Inside a rigid robot figure one upright member carries the arms and the tray. Heights are from its foot. It is welded into a 6 mm deck at 0 to 6 and carries welded bars on its back at 20, 311 and 526. A 6 mm plate is welded on with its underside at 689, and must rest on a 6 mm cross pin while it is welded; deck and plate are cut to suit. A yoke is bolted to its back by two M8 bolts at 884 and 920, in welded sleeves 13 across, and set by two 8 mm dowels at 902, 22 apart. At the waist it passes an 87 bore whose axis lies 18 behind its own, and shares it with a 54 x 22 cable slot centred 40 behind. The tray puts 10 kg 260 ahead; tray, arms and upper body themselves weigh about 10 kg, centred 60 ahead and 840 up. Emergency stops reach 1.2 m/s². Yearly need: 200.

The waist decides the size. A 40 mm square tube passes the 87 bore with nearly 2 to spare at its front corners and leaves the cable slot free behind. Square also gives flat faces for yoke and bars, which a round tube wouldn't.

The load's moment is 98 N × 260 = 25.5 N m, and the weight of tray, arms and upper body adds 98 N × 60 = 6 N m. A stop adds about 9 N m at the foot for the load and 10 for the rest. With a 2 mm wall the stress is about 15 MPa at the foot and 13 at the sleeves' holes, far below the 235 at which mild steel yields. Over 0.9 m the load tilts the tube by about 0.09 degrees, so the tray's middle sinks 0.4 mm.

It is precision steel tube, sawn to 936 and drilled. The 13.2 holes go through both walls for the sleeves, which keep the bolts from crushing the tube. The dowel holes, 8.1, are in the back wall only. The 6 mm pin hole sits at 686, so the pin's top sets the waist plate's height without a fixture. It doesn't level the plate: the 0.4 of play in the plate's hole lets it tip back by about 3 degrees, so it is squared to the tube before it is tacked. The weld goes underneath, since the ring with the 87 bore stands on the plate, and a 3 mm bead on top would foul it at the tube's front corners.

The model, in CadQuery:

```python
"""Spine."""

import cadquery as cq

SIDES = (1, -1)  # the robot's left (+x) and right; it faces -y
WAIST_Z = 875
GOWN_WALL = 4
GASKET_GAP = 2
SHOULDER_Z = 1076
PLATE_Z = 70
PLATE_T = 6
FLOOR_Z = PLATE_Z + PLATE_T
POST_L = 98
DECK_Z = FLOOR_Z + POST_L
DOWEL_PLAY = 0.1  # in both dowel holes here; the dowels are pressed into the yoke
SPINE_W = 40
SPINE_WALL = 2
SPINE_TOP = 1110
SPINE_PIN = (6, 50)
YOKE_BOLT_Z = 18
YOKE_DOWEL = (8, 16)
SPINE_DOWEL_X = 11
SPINE_SLEEVE = (13, 9)
SLEEVE_HOLE = SPINE_SLEEVE[0] + 0.2
WAIST_SEAT = -GOWN_WALL - GASKET_GAP  # the waist plate's top, from the waist
WAIST_PLATE_Z = WAIST_Z + WAIST_SEAT - PLATE_T
SPINE_PIN_Z = WAIST_PLATE_Z - SPINE_PIN[0] / 2

bore = (
    cq.Workplane("XY")
    .rect(SPINE_W - 2 * SPINE_WALL, SPINE_W - 2 * SPINE_WALL)
    .extrude(SPINE_TOP - DECK_Z)
    .edges("|Z")
    .fillet(SPINE_WALL)
)
sleeve_holes = (
    cq.Workplane("XZ")
    .pushPoints([(0, SHOULDER_Z + s * YOKE_BOLT_Z - DECK_Z) for s in SIDES])
    .circle(SLEEVE_HOLE / 2)
    .extrude(SPINE_W, both=True)
)
dowel_holes = (
    cq.Workplane("XZ", origin=(0, SPINE_W / 2, 0))
    .pushPoints([(s * SPINE_DOWEL_X, SHOULDER_Z - DECK_Z) for s in SIDES])
    .circle((YOKE_DOWEL[0] + DOWEL_PLAY) / 2)
    .extrude(2 * SPINE_WALL)
)
pin_hole = (
    cq.Workplane("YZ")
    .center(0, SPINE_PIN_Z - DECK_Z)
    .circle(SPINE_PIN[0] / 2)  # H7
    .extrude(SPINE_W, both=True)
)

tube = (
    cq.Workplane("XY")
    .rect(SPINE_W, SPINE_W)
    .extrude(SPINE_TOP - DECK_Z)
    .edges("|Z")
    .fillet(2 * SPINE_WALL)
    .cut(bore)
    .cut(sleeve_holes)
    .cut(dowel_holes)
    .cut(pin_hole)
)

result = tube
```
